- Piston of a double-acting hydraulic gate ram, 20,000 a year.
- Cylinder: 40 mm bore, 291 mm between its flat end faces. Stroke at least 240 mm.
- Oil enters through 3 and 4 mm holes in the end faces, all within 17 mm of the axis. It must reach the piston's face when it rests there.
- Rod: 16 mm, ending behind a square shoulder in a 3 mm relief and 15 mm of M12 x 1.5 thread, 18 mm in all. It must not work loose.
- The rod's front bush is centred 299 mm from the rear end face. Piston and bush together keep the rod straight when it is out.
- Bought seal: 40 x 34 x 3.4 mm. Bought guide tape: 8 x 1.5 mm.
- Pushes with up to 5,650 N and pulls with 4,750 N, at 45 bar.

Of the 291 mm I give 245 to the stroke and 46 to the piston. The length is for guidance: with the rod 240 mm out, the rear guide ring is still centred 52 mm behind the bush.

The body is 39.6 mm across, so it never touches the bore. Two grooves, 37 mm across and 8 mm wide, hold the guide tape near the ends; the seal sits between them in a 34 mm groove, 4 mm wide. A recess 34 mm across and 1 mm deep in each face lets oil in from every port while the rim rests on the end face.

Pushing goes through the rod's shoulder, pulling through the thread. Over 15 mm of full thread, counting half its surface, that is about 17 MPa, which 6061-T6 bears easily.

An M4 set screw locks the rod. Its hole starts in the front guide groove, so the tape covers it. Thread and grooves are turned in one chucking, which keeps them true to each other.

The part in FreeCAD (millimetres):

```python
"""Piston."""

import math
import FreeCAD as App
import Part
from FreeCAD import Vector

LEAD = 0.5
PISTON_L, PISTON_D, PISTON_RECESS_D, PISTON_RECESS = 46, 39.6, 34, 1  # at the closed gate its rear guide stands 52 behind the rod's bush
SEAL_AT, SEAL_GROOVE_D, SEAL_GROOVE_W, GUIDES_AT, GUIDE_GROOVE_D, GUIDE_W = 19, 34, 4, (3, 31), 37, 8
ROD_THREAD_D = 12
ROD_THREAD_L = 18
ROD_THREAD_PITCH = 1.5
DRILL_POINT = 140


def turned(points):
    """Solid of revolution about Z from a half section (radius, z)."""
    points = [Vector(r, 0, z) for r, z in points]
    face = Part.Face(Part.makePolygon(points + points[:1]))
    return face.revolve(Vector(0, 0, 0), Vector(0, 0, 1), 360)


def ring(inner, outer, z0, z1):
    """Ring, by its diameters."""
    return turned([(inner / 2, z0), (outer / 2, z0), (outer / 2, z1), (inner / 2, z1)])


def chamfered(d, z0, z1, c=LEAD):
    """Contour (radius, z) of a round with both ends broken."""
    return [(d / 2 - c, z0), (d / 2, z0 + c), (d / 2, z1 - c), (d / 2 - c, z1)]


PISTON_GROOVES = [(SEAL_GROOVE_D, SEAL_AT, SEAL_GROOVE_W), *[(GUIDE_GROOVE_D, z, GUIDE_W) for z in GUIDES_AT]]
GRUB_D = 4
GRUB_L, GRUB_AT = 12, GUIDES_AT[1] + GUIDE_W / 2  # a set screw under the front guide ring locks the piston on the rod

piston = turned([(0, 0), *chamfered(PISTON_D, 0, PISTON_L), (0, PISTON_L)])
for d, z, w in PISTON_GROOVES:
    piston = piston.cut(ring(d, d + 20, z, z + w))

# the oil gets behind it at both ends
for z in (0, PISTON_L - PISTON_RECESS):
    piston = piston.cut(Part.makeCylinder(PISTON_RECESS_D / 2, PISTON_RECESS, Vector(0, 0, z)))

# rod: threaded blind hole with a drill point
top = PISTON_L - PISTON_RECESS
core_r = (ROD_THREAD_D - ROD_THREAD_PITCH) / 2
thread_end = top - (ROD_THREAD_L + 2.5)
core_end = top - (ROD_THREAD_L + 5)
tip = core_r / math.tan(math.radians(DRILL_POINT / 2))
rod_hole = turned([
    (0, core_end - tip),
    (core_r, core_end),
    (core_r, thread_end),
    (ROD_THREAD_D / 2, thread_end),
    (ROD_THREAD_D / 2, top),
    (0, top),
])
piston = piston.cut(rod_hole)

# set screw: from outside the guide groove into the rod's thread
clearance = 1
grub_hole = Part.makeCylinder(
    GRUB_D / 2,
    GRUB_L + 2 + clearance,
    Vector(0, GUIDE_GROOVE_D / 2 + clearance, GRUB_AT),
    Vector(0, -1, 0),
)
piston = piston.cut(grub_hole)

result = piston
Part.show(result)
```
